A washing cart's hood shuts towards a fixed 6 mm plate, and the water that enters between them must be led sideways, away from the electrics below. Measured from the plate's upper front edge, the hood's underside lies 7 mm down and its lip ends 5 mm ahead; the hood is 208 mm wide there and the plate 202. A foam strip 10 mm wide and 5 mm thick must be squeezed to 3.4 mm under the lip, and a sloping drain begins at either end, 101 mm from the middle. The place is splashed with slurry and wash water, and 60 are needed a year.

This piece has to be a seat for the foam and a gutter behind it. I fold it from 1.5 mm 304 as a plain angle, 202 mm long, with one bend.

The foam sets the height: 7 + 3.4 puts the floor's upper face 10.4 mm below the plate's top. The floor reaches 24 mm ahead of the plate. The foam takes the front 10 mm, which leaves 12.5 mm of gutter in front of the upright leg.

The leg stands against the plate's edge and ends flush with its top, where it is welded. Water drops through the 3.5 mm between lip and leg, meets the foam in front, and can only run out at the open ends, on to the drains.

The part in CadQuery (millimetres):

```python
"""Front lap. A gutter under the hood's lip, which runs out on to the sloping drain at either end.

x runs along the lip from its middle, y to the rear and z up; the plate's upper front edge lies at y = 476, z = 788.
"""

import cadquery as cq

SKIN = 1.5
SLAB = 6
BEND_R = 1.5
FOAM_SQUEEZED = 3.4
HOOD_TOP = 781
LAP_FRONT = 452
COLUMN_Y = 550
TOP_Z = 782
TOP_HALF = 101
TOP_FRONT = -74

plate, floor = COLUMN_Y + TOP_FRONT, HOOD_TOP - FOAM_SQUEEZED - SKIN
outer_r = BEND_R + SKIN

result = (
    cq.Workplane("YZ")
    .moveTo(LAP_FRONT, floor)
    .lineTo(plate - outer_r, floor)
    .tangentArcPoint((outer_r, outer_r))
    .lineTo(plate, TOP_Z + SLAB)
    .lineTo(plate - SKIN, TOP_Z + SLAB)
    .lineTo(plate - SKIN, floor + outer_r)
    .tangentArcPoint((-BEND_R, -BEND_R))
    .lineTo(LAP_FRONT, floor + SKIN)
    .close()
    .extrude(TOP_HALF, both=True)
)
```
